Two levers, one on each side, push a cleaning robot's bumper forward and report a bump by interrupting an infrared light barrier; 300,000 are needed a year, and one design should serve both sides. For the left one, with the pivot as origin, x ahead, y left and z = 0 at mid-height, the pivot is a fixed post 4.6 mm across with 12.3 mm between shoulder and washer, the bumper's inner wall stands at x = 23 where y = -29, slants astern there by 1 in 6 toward the left and moves 4 mm astern, and a compression spring of 3.7 mm inside diameter, 14 mm long as fitted, pushes forward with 1.5 N from a seat at x = -10, y = -19. The barrier's slot is 3 mm high about z = 0, spans y = -44 to -36 and x = -4.5 to its mouth at 2.5, and has its beam at x = 0.5, y = -40; a fixed rib under the arm, at x = 7, y = -29, ends at z = -2.2.

A bump has to turn the lever early, with little friction and no sticking. I mould it in acetal, which slides well on post, rib and bumper. It is coloured with carbon black, because infrared light passes through a thin white flag.

The hub is 12 mm long on a 4.8 mm bore, so the arm can't tilt much. The arm is 4 mm thick and ends in a round nose of 2 mm radius, since the contact slides along the wall as the lever turns. The spring acts at 19 mm. The nose lies 29 mm to the side of the pivot and 21 ahead of it, and as the wall slants by 1 in 6, the bumper acts at 29 + 21 / 6 = 32.5 mm. It feels 1.5 x 19 / 32.5 = 0.9 N from each lever.

A small peg holds the spring. The flag tapers from 1.2 to 0.5 mm, and its thin edge already stands 0.5 mm inside the slot, so it can't catch on the jaws. The beam is 1.5 mm further in, which takes 1.5 x 32.5 / 40 = 1.2 mm of bumper travel.

Everything is symmetrical about mid-height: turned over, the same lever fits the right side. The mould parts in that plane.

The model, in FreeCAD:

```python
"""Bumper lever."""

import math
import FreeCAD as App
import Part
from FreeCAD import Vector

SIDES = 1, -1  # above and below mid-height
DRAFT = 0.6
BIG, SMALL = 2.9, 2.2  # thread-forming screws
BOSS = {BIG: 6, SMALL: 4.6}
HEM_Z = 19
BEVEL_Z = 67
FLANK_R = 176
BEVEL_R = 174.8
BUMPER_WALL = 3
LEVER_AT, LEVER_Z, LEVER_T, LEVER_HUB, LEVER_NOSE_Y, LEVER_SPRING_Y = (147, 57), 45.5, 4, 12, 28, 38
LEVER_SPRING_X = 137, 151


def prism(corners, direction):
    """The flat face through the corners, extruded along direction."""
    points = [Vector(*c) for c in corners]
    return Part.Face(Part.makePolygon(points + points[:1])).extrude(direction)


def flank_r(z):
    return FLANK_R + (BEVEL_R - FLANK_R) * (z - HEM_Z) / (BEVEL_Z - HEM_Z)


LEVER_NOSE = math.sqrt((flank_r(LEVER_Z) - BUMPER_WALL - 2.05) ** 2 - LEVER_NOSE_Y ** 2) - LEVER_AT[0], LEVER_NOSE_Y - LEVER_AT[1]

(nx, ny), sx, sy = LEVER_NOSE, LEVER_SPRING_X[1] - LEVER_AT[0], LEVER_SPRING_Y - LEVER_AT[1]

z0 = -LEVER_T / 2
arm = prism([(x, y, z0) for x, y in (
    (-2, -2), (sx, sy + 4), (sx, ny - 6), (sx + 4, ny - 6), (sx + 4, ny - 2),
    (nx, ny - 1.6), (nx, ny + 1.6), (sx + 5, sy - 4), (sx + 4, sy + 6), (3, 0))], Vector(0, 0, LEVER_T))
pivot = Part.makeCylinder(4.5, LEVER_T, Vector(0, 0, z0))
nose = Part.makeCylinder(2, LEVER_T, Vector(nx, ny, z0))

hub_h = (LEVER_HUB - LEVER_T) / 2
hub_r = 8.4 / 2
hubs = [Part.makeCone(hub_r, hub_r - hub_h * math.tan(math.radians(DRAFT)), hub_h,
                      Vector(0, 0, s * LEVER_T / 2), Vector(0, 0, s)) for s in SIDES]

peg = Part.makeBox(4, 2.8, 2, Vector(sx - 3, sy - 1.4, -1))  # peg for the spring

# flag, whose thin edge already stands between the barrier's jaws
flag = prism([(x, ny - 12, z) for x, z in (
    (sx - 2, 0.25), (sx, 0.6), (sx + 4, 0.6),
    (sx + 4, -0.6), (sx, -0.6), (sx - 2, -0.25))], Vector(0, 7, 0))

lever = arm.multiFuse([pivot, nose] + hubs + [peg, flag]).removeSplitter()
hole = Part.makeCylinder((BOSS[SMALL] + 0.2) / 2, 2 * LEVER_HUB, Vector(0, 0, -LEVER_HUB))

result = lever.cut(hole).removeSplitter()
Part.show(result)
```
